Support for the foot of a folding bed, swung out by hand; 1,000 a year. Datum: its pivot axis, 338 mm above the floor when the bed is level. u runs toward the foot, v upward.

It turns on two 16 mm sleeves on lugs whose outer faces are at ±715 mm, each with a 3 mm washer first. Stop pins of 12 mm on each lug: in use at u 21, v −56; stowed at u −39, v −15. An 8 mm spring pin at u 25, v −32 on the right locks it in use. Glides add 3 mm underneath.

It must reach round the bed's front, which ends at u 40 between v −90 and −108. Stowed, it must clear a made-up mattress (top at v 169) and a panel at v 324. Width available: 1,520 mm. One side may carry 1,800 N.

I join both legs and the floor bar in one hoop, so they swing and lock together. It is S355 tube, 25 x 2, with every bend at 50 mm radius, then drilled in one jig and powder coated.

The stop pins make each leg leave its pivot at 52 degrees below level, which clears the front's edge by 11 mm. A 72 degree knee then turns it back under the bed. The bar lands 57 mm to the head side of the pivot, so weight presses the legs onto their stops.

The knee is 131 mm from the load's line: 1,800 N gives 236 N·m, or 306 MPa, plus 12 in compression. Yield is 355, so a 1.5 mm wall, at about 385, is out.

Stowed, the bar's glides lie 77 mm above the mattress, which leaves room for bedding. Pivot holes are 16.5 mm. The 9 mm lock holes, 40 mm along the leg, lie on the bending's neutral axis.

The model, in CadQuery:

```python
"""Leg hoop. The origin is on the pivot axis, midway between the legs.

y runs along the legs from their pivots. In use it points toward the foot, 52 degrees below level, and z toward the head, 38 degrees below level.
"""

from math import cos, radians, sin
import cadquery as cq

WIDTH = 1560
BOARD = 18
INSIDE = WIDTH / 2 - BOARD
PIVOT_Y = 100
PIVOT_Z = 330
PLATE_T = 10
ARM_T = 10
BUSH_FLANGE = 1.5
ARM_GAP = 0.5
PLATE_X = INSIDE - PLATE_T
ARM_X = PLATE_X - ARM_GAP - BUSH_FLANGE - ARM_T
RAIL_W = 25
RAIL_IN = ARM_X - RAIL_W
LEG_Y = 108
LEG_D = 25
LEG_WALL = 2
LEG_R = 50
LEG_HOLE = 16.5
LEG_TAIL = 25
LEG_THIGH = 140
LEG_KNEE = 72
LEG_DOWN = -52
LEG_WASHER = 3
LOCK_R = 40
LOCK_HOLE = 9
GLIDE_T = 3
LEG_X = RAIL_IN + LEG_WASHER + LEG_D / 2
LEG_DROP = PIVOT_Z - PIVOT_Y + LEG_Y - LEG_D / 2 - GLIDE_T
LEG_SHIN = (LEG_DROP + LEG_THIGH * sin(radians(LEG_DOWN))) / sin(radians(LEG_KNEE - LEG_DOWN))
LEG_FOOT = (LEG_THIGH + LEG_SHIN * cos(radians(LEG_KNEE)), LEG_SHIN * sin(radians(LEG_KNEE)))

LEG_PATH = [(-LEG_X, -LEG_TAIL, 0), (-LEG_X, LEG_THIGH, 0), (-LEG_X, *LEG_FOOT), (LEG_X, *LEG_FOOT), (LEG_X, LEG_THIGH, 0), (LEG_X, -LEG_TAIL, 0)]

path = cq.Wire.makePolygon([cq.Vector(*p) for p in LEG_PATH]).fillet(LEG_R)

hoop = (
    cq.Workplane("XZ", origin=LEG_PATH[0])
    .circle(LEG_D / 2)
    .circle(LEG_D / 2 - LEG_WALL)
    .sweep(path)
)

# through both walls of both legs
pivot_holes = cq.Workplane("YZ").circle(LEG_HOLE / 2).extrude(LEG_X + LEG_D, both=True)
lock_holes = cq.Workplane("YZ").center(LOCK_R, 0).circle(LOCK_HOLE / 2).extrude(LEG_X + LEG_D, both=True)

result = hoop.cut(pivot_holes).cut(lock_holes)
```
